- Covers the live wire on a braking resistor's ceramic tube, fixes the turns, sheds their heat and carries a temperature switch's band.
- Positions run along the tube from its middle. The tube is 60 mm in diameter.
- Wire: 1.2 mm, one layer of spaced turns, −214 to +214 mm.
- Steel terminal bands: 62 mm outside, 10 mm wide, centred at ±223 mm. The wire's ends lie on them, to ±226 mm. Their radial tabs stay clean beyond 36 mm from the axis.
- Mica wrap on the wire: 63.6 mm outside, 76 mm long, centred at +174 mm.
- Earthed switch band above the mica: 68.4 mm bore, 36 mm wide, sprung shut.
- Mean heat: 800 W, with 680 W between −214 and +134 mm, at most 1 W/cm² there. Wire about 410 °C (estimate, to be tested).
- Dry indoor air, 40 °C; 2.5 kV AC test to earth; 2,000 a year.

The wire is live, and at about 410 °C an organic varnish would char. Cement stands the heat, and it also runs between the turns and locks them. It is spread on the turning tube, struck off round, dried and baked.

- **Main coat, 66.4 mm in diameter.** This puts 2 mm over the wire. The close turns load the surface with 680 / (π × 6.64 × 34.8) = 0.94 W/cm², under the limit of 1.
- **End collars, 68.4 mm in diameter and 20 mm long.** The wire climbs 1 mm onto each terminal band. The coat steps up as much, so 2 mm still covers it. At 460 mm overall, the coat ends 2 mm past each band.
- **Seat for the switch band, also 68.4 mm in diameter.** It is 80 mm long and runs into the near collar. It buries the mica under 2.4 mm of cement and reaches 2 mm past each edge. It must be round, as high spots would leave air under the band and delay the switch.

The part in build123d (millimetres):

```python
"""Rear cement coat. Its second layer closes over the mica wrap, and is struck off round for the switch band."""

from math import cos, radians, sin, sqrt, tan
from build123d import *

CLEAR = {3: 3.4, 4: 4.5, 5: 5.5}  # clearance holes, ISO 273
TUBE_D = 60
COAT_L = 460
WOUND_L = 428  # 0.94 W a square centimetre of coat over the close turns
WIRE = 1.2
BAND_X, BAND_W, BAND_T = 223, 10, 1
BAND_OPEN = 12  # degrees from the slit to the end of the ring
BAND_SCREW, BAND_EAR = 44, 50  # from the axis
TAB_FACE = BAND_T + 0.02  # from the middle of the welded seam
WIRE_LAP, WIRE_R, WELD_SINK = 8, 2, 0.03  # each end of the wire lies across its band, under two spot welds
LAST_TURN, WIRE_END = WOUND_L / 2 - 0.7, BAND_X - BAND_W / 2 + WIRE_LAP
TURN_R = (TUBE_D + WIRE) / 2
RUN_OFF = sqrt((TURN_R + BAND_T - WELD_SINK) ** 2 - TURN_R ** 2)  # along the tangent, up to the band's face
CEMENT = 2  # over the wire
COAT_D = TUBE_D + 2 * (WIRE + CEMENT)
COLLAR_D, COLLAR_L = COAT_D + 2 * BAND_T, 20  # the coat buries bands and welds
SWITCH_X = 174
WRAP_L, WRAP_T = 76, 0.6  # mica inside the cement, 20 past each side of the earthed band
SIDES = (-1, 1)
UP = (Align.CENTER, Align.CENTER, Align.MIN)


def ring(outside, inside, height, align=UP):
    with BuildPart() as part:
        Cylinder(outside / 2, height, align=align)
        Hole(inside / 2)
    return part.part


def sleeve(outside, inside, length):
    return ring(outside, inside, length, Align.CENTER)


def make_winding():
    with BuildPart() as tail:
        with BuildLine() as path:
            FilletPolyline((-RUN_OFF / 3, TURN_R, LAST_TURN), (-RUN_OFF, TURN_R, LAST_TURN), (-RUN_OFF, TURN_R, WIRE_END), radius=WIRE_R)
        with BuildSketch(Plane(path.line @ 0, z_dir=path.line % 0)):
            Circle(WIRE / 2)
        sweep()
    with BuildPart() as winding:
        add(sleeve(TUBE_D + 2 * WIRE, TUBE_D, WOUND_L))  # one layer of spaced turns, drawn as a plain ring
        add(tail.part)
        add(tail.part, rotation=(0, 180, 0))
    return winding.part


def make_cement_coat():
    """It also runs in between the turns"""
    with BuildPart() as coat:
        Cylinder(COAT_D / 2, COAT_L)
        with Locations([(0, 0, s * (COAT_L - COLLAR_L) / 2) for s in SIDES]):
            Cylinder(COLLAR_D / 2, COLLAR_L)
        Hole(TUBE_D / 2)
        add(make_winding(), mode=Mode.SUBTRACT)
        add([up(s * BAND_X) * make_terminal_band() for s in SIDES], mode=Mode.SUBTRACT)
        with Locations([(0, -TUBE_D / 2, s * BAND_X) for s in SIDES]):  # none runs into the seams
            Box(BAND_T, BAND_W, BAND_W, mode=Mode.SUBTRACT)
    return coat.part


def make_mica_wrap():
    return sleeve(TUBE_D + 2 * (WIRE + WRAP_T), TUBE_D + 2 * WIRE, WRAP_L)


def band_corners(d, t, face):
    """On a band's middle line: where the ring ends, and where its tangent meets the ear."""
    r, a, x = (d + t) / 2, radians(BAND_OPEN), face - t / 2
    return (r * sin(a), -r * cos(a)), (x, -r * cos(a) - (r * sin(a) - x) * tan(a))


def band(d, t, width, face, ear, holes, screw, tongue=()):
    """A slit ring with two ears. The ear at -x runs on through the corners of its tongue."""
    end, knee = band_corners(d, t, face)
    corners = [end, knee, (knee[0], -ear)]
    with BuildPart() as part:
        with BuildSketch():
            with BuildLine():
                CenterArc((0, 0), (d + t) / 2, BAND_OPEN - 90, 360 - 2 * BAND_OPEN)
                FilletPolyline(*corners, radius=1.5 * t)
                FilletPolyline(*[(-x, y) for x, y in corners], *tongue, radius=1.5 * t)
            trace(line_width=t)
        extrude(amount=width / 2, both=True)
        with BuildSketch(Plane.YZ), Locations(holes):
            Circle(CLEAR[screw] / 2)
        extrude(amount=face + t, both=True, mode=Mode.SUBTRACT)
    return part.part


TERMINAL_BAND = dict(d=TUBE_D, t=BAND_T, width=BAND_W, face=TAB_FACE, ear=BAND_EAR, holes=[(-BAND_SCREW, 0)], screw=4)


def make_terminal_band():
    """The welder's jaws pinch it tight round the tube, whatever its fired girth, and weld the ears into one tab."""
    return band(**TERMINAL_BAND)


def up(z):
    return Pos(0, 0, z)


with BuildPart() as coat:
    add(make_cement_coat())
    add(up(SWITCH_X) * sleeve(COLLAR_D, COAT_D - CEMENT, WRAP_L + 2 * CEMENT))
    add(up(SWITCH_X) * make_mica_wrap(), mode=Mode.SUBTRACT)

result = coat.part
```
